Two 3 mm LEDs sit in the nose of a toy quadcopter's shell, pushed up into their holes from below. Something has to keep them there and stop them turning.

Take the underside of their flanges as datum, x across the craft, y forward, sizes in mm. The lamps are at x = ±9.5, y = 0; the flanges are 3.8 across. Each has two legs, 0.5 square, 1.27 either side of its axis along x, hanging 4.2 down. They arrive with leads soldered on and plugs fitted, and the plugs are far larger than the legs. Midway between the lamps a shell boss, 3 across with a 1.1 bore over 4 deep, ends at the datum. The shell's rim is 4.3 below, and nothing may hang past it.

Each lamp pulls with less than 0.1 N in a hard landing. One per craft, 100,000 a year. It must come off again for a lamp change.

With so little load, the wired lamps decide the shape. A bar with round holes would have to be threaded on before soldering. This one has four slots, 1 mm wide and open to the rear, so it slips round the legs with the plugs already on.

The slots end 0.05 mm ahead of the legs. That keeps each lamp from turning. It also stops the bar from swinging on its single screw, since one lamp's legs meet their slot ends whichever way it tries to go.

The bar is ABS, 26 x 6 x 1.2 mm, injection moulded and parted at its flat top, which bears on the flanges and the boss. A 1.6 mm hole in the middle passes a 1.4 x 4 mm thread-forming screw, which leaves 2.8 mm of it in the boss. Bar and screw head together hang 2.35 mm down, well inside the rim. The lower edges are chamfered 0.3 mm.

The model, in build123d:

```python
"""Lamp clamp."""

from build123d import *

SCOOP_X = 9.5
CLEAR_D = 1.6
LED_LEG_W = 0.5
LED_PITCH = 2.54
CLAMP_L = 26
CLAMP_W = 6
CLAMP_T = 1.2
CLAMP_SLOT = 1

with BuildPart() as clamp:
    with BuildSketch():
        RectangleRounded(CLAMP_L, CLAMP_W, 1)
    extrude(amount=-CLAMP_T)
    chamfer(clamp.faces().sort_by(Axis.Z)[0].edges(), 0.3)
    with BuildSketch():
        Circle(CLEAR_D / 2)
        with Locations((0, LED_LEG_W / 2 + 0.05)), GridLocations(2 * SCOOP_X, 0, 2, 1), GridLocations(LED_PITCH, 0, 2, 1):
            Rectangle(CLAMP_SLOT, CLAMP_W, align=(Align.CENTER, Align.MAX))  # open to the rear, for legs with their leads on; their ends key the lamps
    extrude(amount=-CLAMP_T, mode=Mode.SUBTRACT)

result = clamp.part
```
